A servo measures its own angle with a potentiometer under the output gear. This small piece joins the two.

- Gear side: a D-shaped socket in anodised aluminium, open downward, Ø3.4, flat 1.4 mm from the axis, 2.4 mm deep, with a little free depth beyond. The piece is fitted here first and must stay put.
- Sensor side: a brass D shaft, Ø2.0, flat 0.5 mm from the axis, entering 2.2 mm from below. Gear and piece are lowered onto it together, out of sight.
- Both flats face the same way, and the parts must go together at one angle only.
- No slack is allowed on either side, since it would be a steering error. The torque is only the sensor's friction.
- Make 20,000 a year.

Slack is the enemy here, not strength, so the piece should be slightly too big for its socket and slightly too small for its shaft. Nylon can give that much, and it moulds to shape in one shot, but the hole must allow for what the gear squeezes out of it.

Outside it is a D of Ø3.44 mm with the flat at 1.42 mm, which is 0.04 mm tight across the round. Inside, the flat stands 0.48 mm from the axis against the shaft's 0.50 mm. The round part is moulded at Ø2.04 mm, because the aluminium does not give, and pressing the piece in closes its hole by about 0.04 mm. Moulded at Ø2.0 mm, the hole would close to Ø1.96 mm and grip the shaft all round, at some 40 MPa over 10 mm², and with a friction of 0.25 it would take a push of about 100 N, a heavy load for so small a sensor. From Ø2.04 mm it closes to Ø2.0 mm, with the flat at 0.46 mm, and only the flat is tight, by 0.04 mm. The flat presses on the shaft with some 90 N and the round opposite presses back as hard, so both rub, and the push is about half as much, 45 N. With one flat outside and one inside, each joint closes at a single angle.

It fills the socket's 2.4 mm depth. The end that goes in first has a 0.2 mm chamfer, and the hole has a 0.3 mm lead-in at the other end, so it finds the shaft unseen. Away from these chamfers the thinnest wall is about 0.7 mm.

The part in CadQuery (millimetres):

```python
"""Potentiometer key. Turns the potentiometer's shaft with the output gear. It has one flat outside and one inside, so gear and sensor go together at one angle only;
it is tight on both, so the feedback has no slack."""

import cadquery as cq

LEAD_IN, LONG_LEAD_IN = 0.2, 0.3
KEY_D, KEY_FLAT, KEY_LENGTH, KEY_PRESS, KEY_GRIP = 3.4, 1.4, 2.4, 0.04, 0.02  # flat: from the axis
POT_SHAFT_D = 2.0
POT_FLAT = 0.5


def flatted(d, flat):
    """A round with one flat, on the +x side, so far from its centre."""
    return cq.Sketch().circle(d / 2).push([(flat + d / 2, 0)]).rect(d, d, mode="s").reset()


key = (
    cq.Workplane("XY")
    .placeSketch(flatted(KEY_D + KEY_PRESS, KEY_FLAT + KEY_PRESS / 2))
    .extrude(KEY_LENGTH)
    .faces(">Z")
    .edges()
    .chamfer(LEAD_IN)
)
# The press into the gear closes the hole by about KEY_PRESS, so its round is moulded so much wider, and only the flat grips
hole = (
    cq.Workplane("XY")
    .placeSketch(flatted(POT_SHAFT_D + KEY_PRESS, POT_FLAT - KEY_GRIP))
    .extrude(KEY_LENGTH)
)
key = key.cut(hole)
key = key.faces("<Z").wires(cq.selectors.LengthNthSelector(0)).edges().chamfer(LONG_LEAD_IN)

result = key
```
